A cover for the drive end of an engraver's arm, over the pulley and motor bracket. Datum: x outward from the seam with a collar; y and z from the belt's centre line.

- Collar outline: y ±22, z −30 to 21, all four corners chamfered 2.5, with a seat 1.8 deep, 1.0 under the skin.
- Motor bracket: upright plate ending at x 0, shelf to x 48, y ±18.5, z −17 to −15. The pulley's shaft ends at z 5. The motor, 35 square, hangs under the shelf at x 12.5 to 47.5, down to z −51.
- Two 2.9 x 13 tapping screws at (y, z) = (±11, 13.6), driven from the outer end through the 2 mm bracket into the collar. They must not show.
- A separate cup meets it below at z −30, y ±22, out to x 52.
- Trim panel: 37 wide, 1.2 thick, from x 14.25 over the top and down the end to z −12. Its two hooks enter at z −7 with their outer faces at y ±16, and catch 9 deep.
- 4,000 a year; fitted by hand.

Start with the screws, which must be reached from the end and yet stay hidden. The trim panel covers that end, so I run two 6.2 mm wells from the end face right back to the seam, and the panel closes over their mouths. The heads bear on a 2 mm floor. With the bracket's 2 mm, 9 mm of screw is left for the collar.

The body is ABS with 2 mm walls, drawn along the arm at 0.5° of draft. The underside is open for the motor, and a slide in the tool shuts it. A lower edge that rose with the draft would stand 0.45 mm clear of the cup at the end. The slide shapes this edge, so it runs level at z −30.

The panel lies in a recess 1.2 mm deep with a 0.3 mm gap round it, 0.6 mm along its lower edge. The wall steps inward behind the recess, so it keeps its 2 mm and still clears the bracket's shelf by 0.9 mm, corner to corner. Two small windows in the end let the hooks in, and bars behind them hold the barbs. A lip on the top and sides enters the collar's seat, and an 11 mm radius rounds the top of the end.

Thick spots sink, and two would show. With a flat inside, the end below the panel would be 3.2 mm, so the inside goes 1.2 mm deeper there, from the underside up to z −14.6. With webs as wide as the wells, the roof over each well would be 4.3 mm from the seam to the panel, so the webs are only 1.2 mm wide over the first 12 mm from the seam. From there on they are 6.2 mm wide, to leave no sharp crevices beside the wells. The step down to the recess is only 1.7 mm long, and beyond it the roof over the wells is about 3 mm thick, where the panel hides a sink.

The part in build123d (millimetres):

```python
"""Root housing."""

import math
from build123d import *

WALL = 2
LEAST_DRAFT = 0.5
BEVEL = 2.5  # chamfer round the housings
LIP = 1.5
LIP_INSET = 1.1
RIB = 1.2
WELL_D, WELL_FLOOR = 6.2, 2  # sunk screw seats
M3_CLEAR = 3.4
ROOT_BOX = (-22, 22, -30, 21)
ROOT_L, ROOT_R = 52, 11
PANEL_X, PANEL_W, PANEL_R, PANEL_T, PANEL_GAP = 14.25, 37, 4, 1.2, 0.3
PANEL_END, PANEL_HOOK_Y, PANEL_HOOK_Z, PANEL_HOOK_L = -12, 16, -7, 9
ROOT_SCREWS = [((y, 13.6), (y, 19.5)) for y in (-11, 11)]
CUT = Mode.SUBTRACT


def inset(box, by):
    return box[0] + by, box[1] - by, box[2] + by, box[3] - by


def about(at, size):
    return at[0] - size[0] / 2, at[0] + size[0] / 2, at[1] - size[1] / 2, at[1] + size[1] / 2


def outline(corners, r=0):
    """A polygon with one radius for all corners, or one for each."""
    with BuildSketch() as shape:
        Polygon(*corners, align=None)
        for corner, radius in zip(corners, r if isinstance(r, tuple) else [r] * len(corners)):
            if radius:
                fillet(shape.vertices().sort_by_distance((*corner, 0))[0], radius)
    return shape.sketch


def rect(box, r=0):
    return outline([(box[0], box[2]), (box[1], box[2]), (box[1], box[3]), (box[0], box[3])], r)


def prism(axis, section, start, end, draft=0):
    """A section extruded along X, Y or Z; it narrows toward the end by the draft."""
    plane, way = {"X": (Plane.YZ, 1), "Y": (Plane.XZ, -1), "Z": (Plane.XY, 1)}[axis]
    with BuildPart() as body:
        extrude(section, amount=abs(end - start), dir=(0, 0, 1), taper=draft)
    solid = body.part if way * (end - start) > 0 else body.part.mirror(Plane.XY)
    return solid.moved(plane.offset(way * start).location)


def block(axis, box, start, end, draft=0, r=0):
    """A box that narrows toward the end, or widens if the draft is negative."""
    if draft < 0:
        return block(axis, inset(box, abs(end - start) * math.tan(math.radians(draft))), end, start, -draft, r)
    return prism(axis, rect(box, r), start, end, draft)


def post(axis, at, d, start, end, draft=0):
    """A pin that narrows toward the end, or widens if the draft is negative."""
    if draft < 0:
        return post(axis, at, d - 2 * abs(end - start) * math.tan(math.radians(draft)), end, start, -draft)
    with BuildSketch() as section:
        with Locations(at):
            Circle(d / 2)
    return prism(axis, section.sketch, start, end, draft)


def tie(at, wall, width):
    """The strip from a screw to the wall beside it."""
    return about(((at[0] + wall[0]) / 2, (at[1] + wall[1]) / 2), (abs(at[0] - wall[0]) or width, abs(at[1] - wall[1]) or width))


def well(axis, at, wall, seat, root):
    """The tube round a sunk screw, from the face that it bears on back to the shell."""
    with BuildPart() as body:
        add(post(axis, at, WELL_D + 2 * RIB, seat, root, -LEAST_DRAFT))
        if wall:
            add(block(axis, tie(at, wall, RIB), seat, root, -LEAST_DRAFT))
    return body.part


def well_bore(axis, at, seat, mouth, floor=WELL_FLOOR):
    with BuildPart() as body:
        add(post(axis, at, WELL_D, seat + math.copysign(floor, mouth - seat), mouth, -LEAST_DRAFT))
        add(post(axis, at, M3_CLEAR, seat, mouth))
    return body.part


def bevel_at(depth):
    """The housings' chamfer, that far under the skin."""
    return BEVEL - depth * (2 - math.sqrt(2))


def arm_section(box, depth):
    """Section of the arm's housings, that far under the skin."""
    with BuildSketch() as section:
        add(rect(inset(box, depth)))
        chamfer(section.vertices(), bevel_at(depth))
    return section.sketch


def root_side(depth, bottom):
    """Side view of the root housing, that far under the skin."""
    end, top = ROOT_L - depth, ROOT_BOX[3] - depth
    lean = end * math.tan(math.radians(LEAST_DRAFT))
    return outline([(0, bottom), (end, bottom), (end, top - lean), (0, top)], (0, 0, ROOT_R - depth, 0))  # level below, to meet the cup


def root_skin(depth=0, under_panel=0, bottom=ROOT_BOX[2]):
    with BuildPart() as skin:
        add(prism("Y", root_side(depth + under_panel, bottom), -30, 30))
        add(block("X", (*inset(ROOT_BOX, depth)[:2], -50, 50), 0, ROOT_L + 1, LEAST_DRAFT), mode=Mode.INTERSECT)
        flanks = [e for k in (0, -1) for e in skin.faces().sort_by(Axis.Y)[k].edges() if e.center().X > 1 and e.center().Z > bottom + 1]
        chamfer(flanks, max(bevel_at(depth) - under_panel, 0.5))
    return skin.part


def panel_blank(gap=0):
    """The grey panel that wraps over the root housing, or with a gap its recess."""
    half = PANEL_W / 2 + gap
    with BuildPart() as blank:
        add(prism("Y", root_side(-gap, -40) - root_side(PANEL_T, -50), -30, 30))
        plan = outline([(PANEL_X - gap, 0.2 - half), (ROOT_L + 1, -half - 0.2), (ROOT_L + 1, half + 0.2), (PANEL_X - gap, half - 0.2)], (PANEL_R, 0, 0, PANEL_R))
        add(prism("Z", plan, PANEL_END - 2 * gap, 30), mode=Mode.INTERSECT)
    return blank.part


end = ROOT_L - PANEL_T
open_box = (*ROOT_BOX[:2], -40, ROOT_BOX[3])
with BuildPart() as housing:
    add(root_skin())
    add(root_skin(WALL, PANEL_T, -40), mode=CUT)
    below_panel = block("X", (-30, 30, -50, PANEL_END - 2 * PANEL_GAP - WALL), end - 2 * WALL, ROOT_L, LEAST_DRAFT)
    add(root_skin(WALL, bottom=-40) & below_panel, mode=CUT)  # the end is no thicker there
    add(prism("X", arm_section(open_box, WALL), 0, PANEL_X - WALL, LEAST_DRAFT), mode=CUT)
    with BuildSketch(Plane.YZ):
        add(arm_section(open_box, LIP_INSET) - arm_section(open_box, WALL))
        add(rect((-30, 30, -40, ROOT_BOX[2] + 4)), mode=CUT)
    extrude(amount=-LIP)
    for at, wall in ROOT_SCREWS:
        add(well("X", at, wall, 0, ROOT_L) & root_skin(1))
        add(block("X", tie(at, wall, WELL_D), PANEL_X - WALL, ROOT_L, -LEAST_DRAFT) & root_skin(1))  # fills the crevices where the well meets the lower roof
        add(well_bore("X", at, 0, ROOT_L), mode=CUT)
    add(panel_blank(PANEL_GAP), mode=CUT)
    for side in (-1, 1):  # windows and catches for the panel's hooks
        add(block("X", about((side * (PANEL_HOOK_Y + 0.85), PANEL_HOOK_Z), (1.5, 5)), end - WALL, end - PANEL_HOOK_L + 0.05, LEAST_DRAFT))
        add(block("X", about((side * (PANEL_HOOK_Y - 1.1), PANEL_HOOK_Z), (2.4, 5)), end - WALL, end), mode=CUT)

result = housing.part
```
